A robot vacuum collects its dust in this box, which slides out rearward and also closes the robot's round back at 173 mm radius. From the robot's centre (x forward, y left, heights from the floor), the bay is 111 mm wide, with its floor at 20 mm and stops at x = -55.3. The floor is open to the rear, 46 mm wide behind x = -132 and 78 mm wide behind x = -152. Dirty air enters through a soft boot that seals on a flat face at x = -58, round an opening 56 x 13 mm from 30 mm up. It leaves on the left through a duct 38 x 10 mm, centred at x = -85 and 30 mm up. Before it stands a filter stack 69 x 38 mm, 18 mm thick, plus 4.2 mm of foam. A lid with 2 mm foam closes the top at 62.6 mm. An emptying station sucks from below at x = -149, between guides 45.8 mm apart. Infrared receivers look out through the back. It holds 250 ml; 30,000 a year.

The infrared receivers settle the material: smoked polycarbonate lets their light through, shows how full the bin is, and survives a fall when someone empties it by hand.

The floor is 2 mm thick. The sides are 2.2 at the floor and thin to 1.4 at the rim, as both their faces have draft. The dust room measures about 95 x 83 x 39 mm, some 300 ml. The rim ends at 61.2 mm, so it presses 0.6 mm into the lid's foam. An end wall and two lips form the filters' pocket; its corners stay square for their frames.

The emptying port is 11 x 28 mm. Round it stands a low rim for a rubber seal, and beside it lugs for the pin of a flap. Behind it a runner 45 mm wide reaches down to 15.8 mm and enters the station's guides with 0.4 mm on each side, which lines the port up.

The bin is moulded upright. Slides form the inlet and the front face with its two lugs for the lid's clips, the outlet, the lid's slots and the pin holes; the rest draws upward or downward.

The model, in build123d:

```python
"""Bin."""

import collections
import functools
import math
from build123d import *

WALL = 2.2
DRAFT = 0.6
CORNER_R, ROOT_R = 1.1, 0.5  # inside corners between walls, and at the roots of ribs
FLANK_R, FLANK_LEAN = 173.4, 0.0125
SILL_Z = 20
RIM_Z = 65
BIN_ANGLE = 130.6
BIN_STOP_X = -55.3
BIN_X, BIN_Y, BIN_Z, BIN_TOP, BIN_BACK_X = -58, 55, 20.1, 62.6, -157
INLET_Y, INLET_Z, OUTLET_X, OUTLET_Z = 28, (30, 43), (-104, -66), (25, 35)
PORT_X = (-154.5, -143.5)
PORT_Y = 14
PORT_RIM_X = (-158.5, -134.5)
PORT_RIM_Y = 19.7
RUNNER_Y = 22.5
RUNNER_Z = 15.8
FLAP_X = -140
FLAP_Z = 17.5
FLAP_PIN = (1.5, 36)
FILTER_X = (-130.4, -61.2)
FILTER_Y = (32, 34, 38, 50)
FILTER_H = 38
CUT, KEEP = Mode.SUBTRACT, Mode.INTERSECT
UPRIGHT = Rot(90, 0, 0)  # stands a plan on the XZ plane; its z points to -y
FACING = Rot(0, 0, 90) * UPRIGHT  # stands a plan on the YZ plane; its z points to +x
FLIP = Rot(180, 0, 0)


def polar(r, angle, x=0, y=0):
    return x + r * math.cos(math.radians(angle)), y + r * math.sin(math.radians(angle))


def lean(z0, z1, draft):
    return abs(z1 - z0) * math.tan(math.radians(draft))


def flank(z):
    """The radius of the robot's white flank at a height."""
    return FLANK_R - (z - SILL_Z) * FLANK_LEAN


def outline(corners, inset=0.0):
    """A closed line through corners (x, y) or (x, y, radius), moved inward by inset."""
    points = [Vector(*c[:2]) for c in corners]
    sense = math.copysign(1, sum(a.cross(b).Z for a, b in zip(points, points[1:] + points[:1])))
    bends = []
    for k, (point, corner) in enumerate(zip(points, corners)):
        u, v = (point - points[k - 1]).normalized(), (points[(k + 1) % len(points)] - point).normalized()
        point = point + Vector(-u.Y - v.Y, u.X + v.X) * (sense * inset / (1 + u.dot(v)))
        if len(corner) < 3 or not corner[2]:
            bends.append([point])
            continue
        turn = math.atan2(u.cross(v).Z, u.dot(v))
        radius = max(corner[2] - inset * sense * math.copysign(1, turn), 0.1)
        leg = radius * math.tan(abs(turn) / 2)
        bends.append([point - u * leg, point + (v - u).normalized() * radius * (1 / math.cos(turn / 2) - 1), point + v * leg])
    edges = []
    for bend, following in zip(bends, bends[1:] + bends[:1]):
        edges += [Edge.make_three_point_arc(*bend)] if len(bend) == 3 else []
        edges.append(Edge.make_line(bend[-1], following[0]))
    return Wire(edges)


def drafted(section, z0, z1, draft):
    """Extrudes section(inset) from z0, where it has its size, to z1; it narrows by the draft on the way."""
    if not draft:
        return Solid.extrude(Face(Pos(0, 0, z0) * section(0)), (0, 0, z1 - z0))
    start, end = Pos(0, 0, z0) * section(0), Pos(0, 0, z1) * section(lean(z0, z1, draft))
    sides = [Face(Wire.make_polygon([a @ 0, a @ 1, b @ 1, b @ 0])) if a.geom_type == GeomType.LINE else Shell.make_loft([Wire([a]), Wire([b])], ruled=True).face()
             for a, b in zip(start.edges(), end.edges())]
    return Solid(Shell([Face(start), *sides, Face(end)]))


def prism(corners, z0, z1, draft=DRAFT, inset=0.0):
    return drafted(lambda more: outline(corners, inset + more), z0, z1, draft)


def pad(x0, x1, y0, y1, z0, z1, r=0, draft=DRAFT):
    return prism([(x0, y0, r), (x1, y0, r), (x1, y1, r), (x0, y1, r)], z0, z1, draft)


def block(x0, x1, y0, y1, z0, z1, r=0):
    return pad(x0, x1, y0, y1, z0, z1, r, 0)


def boss(x, y, z0, z1, d, draft=DRAFT):
    start = Plane((x, y, z0), x_dir=(1, 0, 0), z_dir=(0, 0, z1 - z0))
    if not draft:
        return Solid.make_cylinder(d / 2, abs(z1 - z0), start)
    return Solid.make_cone(d / 2, d / 2 - lean(z0, z1, draft), abs(z1 - z0), start)


def rod(x, y, z0, z1, d):
    return boss(x, y, z0, z1, d, 0)


def arc(profile, start, end):
    """A profile of (radius, z) corners, revolved about z from one angle to another."""
    return Solid.revolve(Face(Rot(0, 0, start) * UPRIGHT * outline(profile)), end - start, Axis.Z)


def across(profile, y0, y1):
    """A profile of (x, z) corners, extruded along y."""
    return UPRIGHT * prism(profile, -y1, -y0, 0)


def cross_rod(x, z, y0, y1, d):
    return UPRIGHT * rod(x, z, -y1, -y0, d)


def both(*solids):
    """The features, and their mirror images on the other side."""
    return [*solids, *(s.mirror(Plane.XZ) for s in solids)]


def sharp_edges(body):
    """The edges at which a body's faces meet at an angle."""
    normals = collections.defaultdict(list)
    for face in body.faces():
        for edge in face.edges():
            normals[edge].append(face.normal_at(edge @ 0.5))
    return ShapeList(edge for edge, pair in normals.items() if pair[0].get_angle(pair[-1]) > 20)


BIN_FLOOR = BIN_Z + 2
BIN_GASKET_T = 2
BIN_STEP_Z = 56.5
BIN_RIM = BIN_TOP - 0.7 * BIN_GASKET_T
CUP_Y = 10.5
CUP_Z = 52
CLIP_Y, CLIP_Z, LID_TONGUE_Y = 43, 53, (41, 48)
FLAP_LUG_Y = (15.7, 18.2)


def bin_inlet():
    return FACING * pad(-INLET_Y, INLET_Y, *INLET_Z, BIN_X + 1, BIN_X - 4, 2)


def bin_outlet():
    return FLIP * UPRIGHT * pad(*OUTLET_X, -OUTLET_Z[1], -OUTLET_Z[0], BIN_Y + 1, BIN_Y - 4, 2)


def bin_rooms(top):
    """The room for the dust, and the one behind it for the lid's catch."""
    side = BIN_Y - WALL
    rooms = [pad(BIN_BACK_X + WALL, BIN_X - WALL, -side, side, BIN_FLOOR, top, draft=-DRAFT),
             pad(-180, BIN_BACK_X, -side, side, BIN_FLOOR, top, draft=-DRAFT) & boss(0, 0, BIN_Z, top + 1, 2 * 170.9, -DRAFT)]
    return [room.fillet(CORNER_R, sharp_edges(room).filter_by_position(Axis.Z, 0, top - 1)) for room in rooms]


def flap_hole(d):
    return cross_rod(FLAP_X, FLAP_Z, -FLAP_LUG_Y[1] - 0.1, FLAP_LUG_Y[1] + 0.1, d)


def lid_slots():
    return both(FACING * block(LID_TONGUE_Y[0] - 0.3, LID_TONGUE_Y[1] + 0.3, BIN_TOP - 1.8, BIN_TOP + 0.1, -175, -162))


@functools.cache
def make_bin():
    top = RIM_Z - 0.3
    back, front = FILTER_X
    clip_lug = across([(BIN_X - 1, CLIP_Z), (BIN_X + 0.55, CLIP_Z), (BIN_X + 0.55, CLIP_Z + 0.6), (BIN_X - 1, CLIP_Z + 4)], CLIP_Y - 4, CLIP_Y + 4)
    with BuildPart() as bin_:
        # the curved wall that closes the robot's rear, and the box before it
        add(arc([(171, BIN_Z), (flank(BIN_Z), BIN_Z), (flank(BIN_STEP_Z), BIN_STEP_Z), (flank(BIN_STEP_Z) - 0.3, BIN_STEP_Z), (flank(top) - 0.3, top), (171.45, top)], 125, 235))
        add(prism([polar(100, BIN_ANGLE + 0.15), polar(260, BIN_ANGLE + 0.15), (-280, 0), polar(260, -BIN_ANGLE - 0.15), polar(100, -BIN_ANGLE - 0.15)], BIN_Z, top + 1), mode=KEEP)
        add([pad(-180, BIN_X, -BIN_Y, BIN_Y, BIN_Z, BIN_RIM, 3) & boss(0, 0, BIN_Z, top, 2 * 172.4), *both(block(BIN_X - 1, BIN_STOP_X - 0.03, 40, 50, BIN_Z, BIN_FLOOR), clip_lug)])
        fillet(bin_.edges(Select.NEW).filter_by(lambda edge: edge.bounding_box().size.Z > FILTER_H), CORNER_R)
        add([*bin_rooms(top + 1), pad(-176, -168, -CUP_Y - 1, CUP_Y + 1, CUP_Z - 4, top + 1, draft=-DRAFT), *lid_slots()], mode=CUT)
        # the filter's pocket: an end wall, and lips before the grid
        wall, high = FILTER_Y[0] - 2, BIN_FLOOR + FILTER_H
        add([pad(back - 2.1, back, wall, BIN_Y - 1, BIN_FLOOR - 1, high), pad(back - 1, back + 4, wall, FILTER_Y[0], BIN_FLOOR - 1, high),
             pad(front - 3, BIN_X - 1, wall, FILTER_Y[0], BIN_FLOOR - 1, high)])
        fillet([e for e in bin_.edges(Select.NEW) if e.center().Z < high - 1 and (e.center().X < back - 1.5 or e.center().Y < wall + 0.5)], ROOT_R)  # inside, the filters' frames need square corners
        # underneath: the rim for the port's seal, the lugs of its flap, and the runner that the station's funnel centres
        (near, far), under = PORT_RIM_X, BIN_Z + 0.5
        add([block(near, far, -PORT_RIM_Y, PORT_RIM_Y, BIN_Z - 1.6, under, 3) - block(near + 1.2, far - 1.2, 1.2 - PORT_RIM_Y, PORT_RIM_Y - 1.2, 0, under, 1.8),
             pad(-170, -162.5, -RUNNER_Y, RUNNER_Y, under, RUNNER_Z, 2.5) - pad(-168.5, -164, 1.5 - RUNNER_Y, RUNNER_Y - 1.5, RUNNER_Z, under, 1),
             *both(pad(FLAP_X - 2.1, FLAP_X + 2.1, *FLAP_LUG_Y, under, RUNNER_Z - 0.1))])
        add([block(*PORT_X, -PORT_Y, PORT_Y, BIN_Z - 1, BIN_FLOOR + 1, 2), flap_hole(FLAP_PIN[0] - 0.03), bin_inlet(), bin_outlet()], mode=CUT)
    return bin_.part


result = make_bin()
```
